- Closes the bottom of an oil diffusion pump and boils its oil: 2.7 L at up to 240 C.
- Datum: centre of the underside.
- Below: a flat heater, 310 mm across and 2,600 W, is pressed against the underside and must touch it all over.
- Above: a barrel, 368 mm outside and 358 mm inside, whose lower end is 27 mm up.
- A loose jet stack with a round foot, 320 mm outside, stands in the oil and must find the centre by itself.
- The stack's tie rod has an M8 end 12 mm long. Its shoulder sits 26 mm up, on the axis, and pulls with 33 N.
- A level drain pipe, 20 mm outside with a 12 mm bore, has its axis 19 mm up and its inner end 194 mm from the centre. Nearly all the oil must leave through it.
- A skirt of 401 mm bore surrounds the lower edge, up to 15.5 mm.
- Vacuum above, air below. 120 a year.

Heat has to pass through this part while air pushes it upward, and the heater only works if the underside stays flat. At 12 mm thick, and free to tilt at its edge, the floor bows about 0.2 mm under vacuum. At 6 mm it would bow eight times as much. The stress is low: 1.24 x 0.1 x (179 / 12)^2 = 28 MPa.

S235 welds to the barrel and costs little. The part is round, so it is turned from plate. Welding on the barrel and the drain pipe pulls the underside out of flat, so 1 mm is left on it at first, and it is turned flat to the drawn 12 mm after welding.

The inside is a shallow dish. Its flat ends at 161 mm radius, 1 mm outside the stack's foot, and then slopes up to the barrel's seat, so the stack slides to the centre as it is lowered.

A threaded hole in the floor itself would thin the vacuum wall. A boss 24 mm across and 14 mm high takes the whole M8 thread and leaves the 12 mm intact.

The rim widens to 412 mm and holds the drain pipe. The 12 mm drain bore starts 1 mm above the flat, so only about 0.08 L stays behind.

CAD program (FreeCAD, mm):

```python
"""Boiler floor."""

import FreeCAD as App
import Part
from FreeCAD import Vector

EDGE = 1
SLIP = 0.2
WELD_GAP = 0.3
BARREL_R, BARREL_T, BARREL_Z = 184, 5, 217
FLOOR_Z, FLOOR_R, FLOOR_T, FLOOR_H = 190, 200, 12, 31  # dished boiler floor
RIM_R, RIM_H = 206, 14
DRAIN_X = 194
DRAIN_Z = 209
DRAIN_D = 20
DRAIN_BORE = 12
FOOT_R = 160
BOSS_D, BOSS_H = 24, 14  # the tie rod's seat on the floor
ROD_THREAD = 8


def turned(outline):
    """An outline of (radius, z), revolved."""
    points = [Vector(r, 0, z) for r, z in outline]
    face = Part.Face(Part.makePolygon(points + points[:1]))
    return face.revolve(Vector(0, 0, 0), Vector(0, 0, 1), 360)


seat, under_rim = BARREL_Z - FLOOR_Z, FLOOR_H - RIM_H
# the sloping side centres the jet stack
part = turned([(0, 0), (FLOOR_R, 0), (FLOOR_R, under_rim), (RIM_R, under_rim), (RIM_R, FLOOR_H - EDGE),
               (RIM_R - EDGE, FLOOR_H), (BARREL_R + WELD_GAP, FLOOR_H), (BARREL_R + WELD_GAP, seat),
               (BARREL_R - BARREL_T, seat), (FOOT_R + 1, FLOOR_T), (0, FLOOR_T)])

foot = Vector(0, 0, FLOOR_T)
part = part.fuse(Part.makeCylinder(BOSS_D / 2, BOSS_H, foot)).removeSplitter()
part = part.cut(Part.makeCylinder(ROD_THREAD / 2, 2 * BOSS_H, foot))

drain = Vector(DRAIN_X, 0, DRAIN_Z - FLOOR_Z)
part = part.cut(Part.makeCylinder((DRAIN_D + SLIP) / 2, RIM_R, drain, Vector(1, 0, 0)))
part = part.cut(Part.makeCylinder(DRAIN_BORE / 2, DRAIN_X - FOOT_R, drain, Vector(-1, 0, 0)))

result = part.removeSplitter()
Part.show(result)
```
